We need 800 a year of the spacer that holds the front plate of a robot's locating frame away from the disc behind it. Taking the disc's front face as datum, the plate's rear face stands 60 mm ahead; the disc is 180 mm across with a 24 mm hole, the plate's round middle is 170 mm across with a 100 mm hole, both are 12 mm mild steel, and all share one axis. A workpiece pushes with 1 kN in any direction at a point 188 mm ahead of the datum, indoors, and every kilogram is taken from the robot's payload.

A ring under a bending load wants its metal far from the axis, so I use a 60 mm length of round tube, sawn square, instead of a solid boss or several posts. It is S235 like the two plates and is welded to both.

The diameter follows from the welds. At 140 mm outside, the disc projects 20 mm and the front plate 15 mm, enough for an outside fillet on each. Inside, 132 mm leaves 16 mm of plate around the 100 mm hole.

The push gives 1,000 × 0.188 = 188 N m at the disc. With a 4 mm wall the tube's section modulus is 56,500 mm³, so the stress is 3.3 MPa. The wall is there for welding to thick plate, not for strength.

The part in CadQuery (millimetres):

```python
"""Gripper drum."""

import cadquery as cq

T = 12
HEAD = 450
SPACER = 140
SPIDER = 522
WALL = 4


def sleeve(od, bore, z0, z1):
    return cq.Workplane("XY", origin=(0, 0, z0)).circle(od / 2).circle(bore / 2).extrude(z1 - z0)


drum = sleeve(SPACER, SPACER - 2 * WALL, 0, SPIDER - HEAD - T)

result = drum
```
